At each end of a motor's rotor core something must close off the magnets and take the weights that balance the rotor. The shaft seat is 36.05 mm, with a 42 mm collar in front of the core and a circlip behind it; 5.3 mm is free between the core and the circlip. The core is 76 mm across, its magnets reach 82 mm and the tape round them 83 mm. The finished rotor slides through an 84 mm stator bore and turns at up to 4,500 rpm, at about 120 °C. Each end must take up to 50 g mm of correction in any direction, without cutting into the rotor. Motors are built at 5,000 a year, with two of these in each.

The plate covers the ends of the magnets, so it must not be magnetic, or it would short their flux. Aluminium 5052 does that and adds little inertia. The blank and its holes are punched from 5 mm plate, then the bore is turned, since a punched edge can't hold a press fit.

The bore is 35.97 mm, 0.08 mm under the seat. Aluminium outgrows steel by about 0.04 mm here at 120 °C, so the plate stays tight. Both ends of the bore have a 0.5 mm lead-in, so it goes on either way round.

The outside is 83 mm, level with the tape and still clear of the stator bore.

Balancing putty goes into eight 11 mm holes on a 60 mm circle. One full hole holds about 0.9 g at 30 mm, or 27 g mm, and four neighbours together give about 70 g mm.

The model, in CadQuery:

```python
"""Rotor end plate."""

import cadquery as cq

LEAD_IN = 0.5
POLES = 8
CORE_D = 76
MAGNET_T = 3
BANDAGE_T = 0.5
END_PLATE_T, END_PLATE_BORE, BALANCE_HOLE_D, BALANCE_CIRCLE = 5, 35.97, 11, 60  # bore 36 P7
MAGNET_D = CORE_D + 2 * MAGNET_T
ROTOR_D = MAGNET_D + 2 * BANDAGE_T


def make_end_plate():
    """Its holes take the balancing putty."""
    plate = (
        cq.Workplane("XY")
        .circle(ROTOR_D / 2)
        .circle(END_PLATE_BORE / 2)
        .extrude(END_PLATE_T)
        .edges("%CIRCLE")
        .edges(cq.selectors.RadiusNthSelector(0))
        .chamfer(LEAD_IN)
    )
    holes = (
        cq.Workplane("XY")
        .polarArray(BALANCE_CIRCLE / 2, 0, 360, POLES)
        .circle(BALANCE_HOLE_D / 2)
        .extrude(END_PLATE_T)
    )
    return plate.cut(holes)


result = make_end_plate()
```
